- Needed: 1,200 a year, four per machine.
- The part carries one end of a wheel axle under the deck of a 52 kg wall printer.
- Datum: the axle's centre line, and the inner face of the base's side sheet.
- Deck underside: 72 mm above the axle.
- Bearing: 6002 (15 x 32 x 9 mm), pressed on the axle against a shoulder 14 mm inboard of the sheet. The bearing lies outboard of that shoulder.
- A wheel boss of 26 mm diameter turns just outboard of the bearing.
- The side sheet needs two M4 fixings, 62 mm above the axle and 20 mm to each side.
- The base's floor lies 24.5 mm below the axle.
- Loads: 255 N upward when the machine rocks onto two wheels; allow 600 N along the machine from the drive belt.
- The axle must come out downward while the deck stays in place.

The shape is an angle: a foot under the deck and a web down to the bearing. Sawing it from an angle extrusion, which needs its own die, leaves only the seat and holes to machine, which suits 1,200 a year better than milling from solid.

The web is 14 mm thick. The bearing takes 9 mm and a shoulder the other 5 mm. The seat opens inboard and is a slip fit, so the block slides over the bearing by hand until the shoulder meets its outer ring. A 28 mm bore clears the wheel boss by 1 mm all round.

Belt pull acts 72 mm below the deck: 600 N x 72 mm = 43 N m. Foot screws 68 mm apart share it at about 320 N each, easy for M5. All four go in from below, so the axle drops out. At one rear block the travel motor hangs 7.5 mm under the foot and covers a screw, so there the motor must come out first, also downward.

The block is 88 mm long at the top, and its sawn ends taper 12° to 48 mm at the bottom. It ends 23 mm below the axle, 1.5 mm clear of the floor.

The part in CadQuery (millimetres):

```python
"""Axle block."""

import math
import cadquery as cq

PANEL_T = 1.5
PITCH = {3: 0.5, 4: 0.7, 5: 0.8, 6: 1, 8: 1.25}
CLEAR = {3: 3.4, 4: 4.5, 5: 5.5, 6: 6.6, 8: 9}
SEAT_SLIP = 0.02  # seats of the 6002 bearings, H7: each housing slides on by hand as far as its shoulder
BEARING_6002 = (15, 32, 9, 20.4)
DECK_TOP = 132
DECK_T = 10
DECK_LOW = DECK_TOP - DECK_T
TUB_HALF = 180
WHEEL_D = 100
AXLE_Z = WHEEL_D / 2
BLOCK_X = TUB_HALF - PANEL_T
BLOCK_WEB, BLOCK_FOOT, BLOCK_REACH, BLOCK_L, BLOCK_BELOW, BLOCK_TAPER = 14, 11, 62.5, 88, 23, 12
BLOCK_ROWS, BLOCK_HOLES, SHOULDER_D = (124, 156), 68, 28
BOTH = (-1, 1)


def tap(d, depth):
    """A blind thread, with three pitches of tap drill and the drill's point under it."""
    core, bottom = (d - PITCH[d]) / 2, depth + 3 * PITCH[d]
    return (
        cq.Workplane("XY")
        .polyline([(0, 0), (0, d / 2), (-depth, d / 2), (-depth, core), (-bottom, core), (-bottom - 0.6 * core, 0)])
        .close()
        .revolve(360, (0, 0), (1, 0))
    )


def seat(face, bearing, thickness, bore, play):
    """A bearing seat with its lead-in and shoulder, entered from one face."""
    r, width = (bearing[1] + play) / 2, bearing[2]
    return (
        cq.Workplane("XY", origin=(face, 0, 0))
        .polyline([(0, 0), (0, r + 0.5), (0.5, r), (width, r), (width, bore / 2), (thickness, bore / 2), (thickness, 0)])
        .close()
        .revolve(360, (0, 0), (1, 0))
    )


def block_half(z):
    """Half an axle block's length at a height over the axle."""
    return BLOCK_L / 2 - (DECK_LOW - AXLE_Z - z) * math.tan(math.radians(BLOCK_TAPER))


def make_axle_block():  # sawn from an angle extrusion
    top, low_half = DECK_LOW - AXLE_Z, block_half(-BLOCK_BELOW)
    angle = (
        cq.Workplane("XZ")
        .polyline([
            (0, -BLOCK_BELOW),
            (0, top),
            (-BLOCK_REACH, top),
            (-BLOCK_REACH, top - BLOCK_FOOT),
            (-BLOCK_WEB, top - BLOCK_FOOT),
            (-BLOCK_WEB, -BLOCK_BELOW),
        ])
        .close()
        .extrude(BLOCK_L / 2, both=True)
        .edges(cq.selectors.NearestToPointSelector((-BLOCK_WEB, 0, top - BLOCK_FOOT)))
        .fillet(3)
        .edges("|Y")
        .edges("<X or >X or <Z")
        .fillet(0.5)
    )
    ends = (
        cq.Workplane("YZ")
        .polyline([(-BLOCK_L / 2, top), (-low_half, -BLOCK_BELOW), (low_half, -BLOCK_BELOW), (BLOCK_L / 2, top)])
        .close()
        .extrude(-BLOCK_REACH)
    )
    block_screws = (
        cq.Workplane("XY", origin=(0, 0, top - BLOCK_FOOT))
        .pushPoints([(x - BLOCK_X, k * BLOCK_HOLES / 2) for x in BLOCK_ROWS for k in BOTH])
        .circle(CLEAR[5] / 2)
        .extrude(BLOCK_FOOT)
    )
    part = (
        angle.intersect(ends)
        .cut(seat(-BLOCK_WEB, BEARING_6002, BLOCK_WEB, SHOULDER_D, SEAT_SLIP))
        .cut(block_screws)
    )
    for k in BOTH:
        part = part.cut(tap(4, 9.5).translate((0, k * 20, top - 10)))
    return part


result = make_axle_block()
```
